- Upright pivot of a vehicle's two-wheeled drive. It turns ±90° in the body, and the drive rocks ±4° on it.
- Datum: rocking axis, 128 mm above the floor; heights from there.
- Bearings 6204 (20 mm bore) at 55 to 69 and 83 to 97 mm, clamped from above by an M8 bolt.
- Rocking pin: 12 mm, lengthwise. Bush flanges leave 38 mm between them, in a pocket 50 mm across. The pin must stay fixed in this piece; a key reaches it from below.
- The drive's top plate is 15 mm below the axis and should stop the rocking.
- Two 10 mm stop pins hang down to 36 mm, 10 mm behind the axis and 46 mm to either side.
- Load: 400 N lengthwise at the floor.
- 200 a year.

The pull at the floor bends this post like a lever. At the bearing shoulder, 183 mm up, it gives 73 N m in a 20 mm shaft, or 93 MPa. C45 bears that without hardening. It is turned from bar, and flats and cross holes are milled.

The head is 44 mm across, with flats at 37.8 mm that leave 0.2 mm between the bush flanges. It ends 13.5 mm below the axis, 1.5 mm above the top plate, so its edge touches at 4°. An M6 set screw from below holds the rocking pin.

Above the head the shaft is 26 mm thick, up to the lower bearing. A cross hole at 41 mm takes a pressed 10 mm dowel that meets the stop pins at 90°. There the pull gives 68 N m, and the drilled section works at about 92 MPa.

The top ends 0.5 mm below the upper bearing's face, so the bolt clamps the rings and not the post.

CAD program (CadQuery, mm):

```python
"""Swivel post. Here z = 0 is the floor, 128 mm below the rocking axis; x points forward."""

import cadquery as cq

BRIDGE_Z = 164
SHAFT_D = 20
COLLAR_D = 26
BEARING_W = 14
HOUSING_FLANGE_T = 6
OUTER_BEARING, INNER_BEARING = -5, -33  # the bearings' lower faces, counted downward from SWIVEL_Z: minus lies above it
JOURNAL_END = INNER_BEARING - BEARING_W
ROCK_Z = 128
ROCK_PIN_D = 12
HEAD_D, HEAD_FLATS, HEAD_Z0, HEAD_Z1, CROSS_DOWEL_Z = 44, 37.8, 114.5, 142, 169
DOWEL_HOLE = 9.98
DROOP = 12
SLIDER_FLANGE = (54, 8)
LIFT_Z = BRIDGE_Z + DROOP + SLIDER_FLANGE[1]
SWIVEL_Z = LIFT_Z - HOUSING_FLANGE_T
LEAD_IN = 0.5  # chamfer at the mouth of a fitting bore
PITCH = {3: 0.5, 4: 0.7, 5: 0.8, 6: 1, 8: 1.25, 10: 1.5}


def tap_blind(body, place, m, depth):
    """Tapped hole, its core drilled three pitches deeper."""
    body = body.copyWorkplane(place).hole(m, depth)
    return body.copyWorkplane(place).hole(m - PITCH[m], depth + 3 * PITCH[m])


END_THREAD = 15
JOURNAL = [(SHAFT_D / 2 - 0.8, JOURNAL_END + 0.5), (SHAFT_D / 2, JOURNAL_END + 1.3), (SHAFT_D / 2, OUTER_BEARING), (COLLAR_D / 2, OUTER_BEARING)]
POST_OUTSIDE = [(r, SWIVEL_Z - z) for r, z in JOURNAL] + [(COLLAR_D / 2, HEAD_Z1), (HEAD_D / 2, HEAD_Z1), (HEAD_D / 2, HEAD_Z0)]

post = (
    cq.Workplane("XZ")
    .polyline([(0, POST_OUTSIDE[0][1]), *POST_OUTSIDE, (0, HEAD_Z0)])
    .close()
    .revolve(360, (0, 0, 0), (0, 1, 0))
)
flats = (
    cq.Workplane("XY", origin=(0, 0, HEAD_Z0))
    .rarray(HEAD_FLATS + 10, 1, 2, 1)
    .rect(10, HEAD_D)
    .extrude(HEAD_Z1 - HEAD_Z0)
)
post = post.cut(flats)
post = post.copyWorkplane(cq.Workplane("YZ", origin=(HEAD_D / 2, 0, ROCK_Z))).hole(ROCK_PIN_D, HEAD_D)
post = post.faces(">X").edges("%CIRCLE").chamfer(LEAD_IN)
post = post.copyWorkplane(cq.Workplane("YZ", origin=(HEAD_D / 2, 0, CROSS_DOWEL_Z))).hole(DOWEL_HOLE, HEAD_D)
post = post.cut(cq.Workplane("XY", origin=(0, 0, HEAD_Z0)).circle(6 / 2).extrude(ROCK_Z - HEAD_Z0))
post = tap_blind(post, cq.Workplane("XY", origin=(0, 0, POST_OUTSIDE[0][1])), 8, END_THREAD)

result = post
```
